A friction toy only works if its driven wheels grip: they spin up a flywheel while a child pushes, and pass its energy back afterward. This part is the tyre.

1. The rim is rigid plastic, 17.6 mm across and 5 mm wide. A bead stands 0.5 mm proud round its middle, 0.8 mm wide at the top and 1.4 at the foot.
2. Fitted, the tyre should roll at 21 to 22 mm in diameter.
3. It must go on by hand or with a simple cone, stay on without adhesive, and not creep off the rim in corners.
4. Up to 2.4 N of drive at each tyre, with 22 N on it when a child leans on the toy.
5. Smooth indoor floors, no marks on them.
6. There is 0.7 mm free beside each flank of the rim.
7. 400,000 a year.

Grip on smooth floors and easy stretching both point to natural rubber. A ring this simple is pressed and cured in a mould, and its elasticity lets it strip off the core although the groove is an undercut.

The bore is 17.1 mm, so the 17.6 mm rim stretches it by 3%. That holds it without adhesive and still lets it slip over the bead. A groove 0.5 mm deep inside takes the bead and keeps the tyre from creeping sideways.

Outside it is moulded at 21.0 mm. Rubber keeps its volume when stretched, so on the rim it grows to about 21.4 mm, within the range asked. The wall is 1.95 mm, and 1.45 mm over the groove.

The width is 5 mm, flush with the rim. The outer edges are rounded by 0.7 mm, so that they do not catch when the toy is pushed round a corner.

The model, in CadQuery:

```python
"""Tyre. As moulded: stretched over the rim and its bead it is 0.4 larger outside"""

import cadquery as cq

WHEEL_D = 21
WHEEL_WIDTH = 5
BEAD = 0.5
TYRE_BORE = 17.1

rim, side, groove = TYRE_BORE / 2, WHEEL_WIDTH / 2, TYRE_BORE / 2 + BEAD
tyre = (
    cq.Workplane("XZ")
    .polyline([
        (rim, side), (rim, 0.75), (groove, 0.42), (groove, -0.42),
        (rim, -0.75), (rim, -side), (WHEEL_D / 2, -side), (WHEEL_D / 2, side),
    ])
    .close()
    .revolve(360, (0, 0, 0), (0, 1, 0))
    .edges("%CIRCLE")
    .edges(cq.selectors.RadiusNthSelector(-1))
    .fillet(0.7)
)

result = tyre
```
